Each joint of a space robot arm has a spring-applied brake with a ring-shaped magnet. The magnet's height decides how far the brake opens, and the parts under and over it add up differently in every brake.

- The part lies between a flat housing face and the magnet's foot, both 144 mm across.
- A boss of 39.9 mm on the housing passes through it and centres the magnet.
- Four M4 screws on a 133 mm circle, the first at 45°, clamp the stack.
- The room to be filled is measured on each brake and lies between 0.6 and 1.5 mm.
- The brake's stroke must come out at 0.25 mm, within 0.02.
- Seven a year, each for its own brake; vacuum.

The tolerance of 0.02 mm is tighter than the stack can be made, so the shim is finished last, to a measured size. I cut a blank by laser from 2 mm sheet and grind both its faces flat to suit. That is 0.5 mm over the thickest that is needed; sheet of 1.52 mm would leave only 0.02 mm, which is less than its own thickness varies. The nominal finished thickness is 1.1 mm. Stainless 420 is firm enough to grind well and needs no plating, which would change the thickness again.

A pile of foils could also be built up, but each layer adds its own error and spring. One full ring supports the whole foot and keeps the magnet square to its armature.

The outside is 142.8 mm, so it stays inside the edges of both neighbours. The 40.4 mm bore clears the boss by about 0.2 mm all round, since the boss has to centre the magnet and not the shim. Four 4.5 mm holes pass the screws.

The part in CadQuery (millimetres):

```python
"""Brake gap shim."""

import cadquery as cq

M4_CLEARANCE = 4.5
LEAD_IN = 0.6
SHIELD_D = 144
SHIELD_SCREWS = (66.5, 4, 45)
GAP_SHIM_T = 1.1
MAGNET_BORE = 40


def make_brake_gap_shim():
    """Under the magnet. Each brake's stack is measured after bonding, and its shim is ground to between 0.6 and 1.5, for a stroke of 0.25 within 0.02"""
    radius, count, first_angle = SHIELD_SCREWS
    return (
        cq.Workplane("XY")
        .circle(SHIELD_D / 2 - LEAD_IN)
        .circle(MAGNET_BORE / 2 + 0.2)
        .polarArray(radius, first_angle, 360, count)
        .circle(M4_CLEARANCE / 2)
        .extrude(GAP_SHIM_T)
    )


result = make_brake_gap_shim()
```
